Beside the cutting edge, the side plates of a grapple's shells scrape along concrete and rubble. This part protects the outer face of a side plate at its lower end. 300 are needed a year for one hand; the other hand is ordered separately.

Datum: the side plate's lowest back corner; u runs inward from its straight back edge, v upward.

- The side plate's foot runs from (0, 0) to (8, 0) and (42, 20). From there its inner edge rises straight to (180, 351).
- A 20 mm hole at (103, 240) must stay open.
- Nothing may reach beyond the side plate's foot, or the shells will not shut when their edges are worn.
- Debris slides down over it and must not lodge on top.
- The side plate is 450 HB wear steel.

The strip should cover nearly the whole foot of the side plate, since any bare part would wear first. Its outline therefore follows the plate: straight up the back edge, along the inner edge, and up to 4 mm short of the foot so that it never touches before the plate does. It ends about 19 mm below the open hole.

It is 15 mm of 450 HB plate, as hard as what it protects, laser-cut and welded on after preheating. Welding leaves no screw heads to be ground away.

The two upper edges carry a bevel of 8 mm at 45° on the outer face. A square step there would catch what slides down the shell. The bevel leaves 7 mm of square edge below it, which the fillet weld along these two edges must fill. The other edges stay square.

The part in CadQuery (millimetres):

```python
"""Wear strip. The datum, the side plate's lowest back corner, is at (660, -610) here: x = 660 - u and y = v - 610. The face at z = 0 lies on the side plate."""

import math
import cadquery as cq

STRIP_T, STRIP_BEVEL, STRIP = 15, 8, [(620, -590), (648, -606), (660, -606), (660, -520), (606, -388), (541, -404)]

strip = cq.Workplane("XY").polyline(STRIP).close().extrude(STRIP_T)
for a, b in (STRIP[-3:-1], STRIP[-2:]):  # the two upper edges are bevelled, so that debris slides off
    across = cq.Plane(origin=(*a, STRIP_T), xDir=(0, 0, 1), normal=(b[0] - a[0], b[1] - a[1], 0))
    strip = strip.cut(cq.Workplane(across).polygon(4, 2 * STRIP_BEVEL).extrude(2 * math.dist(a, b), both=True))

result = strip
```
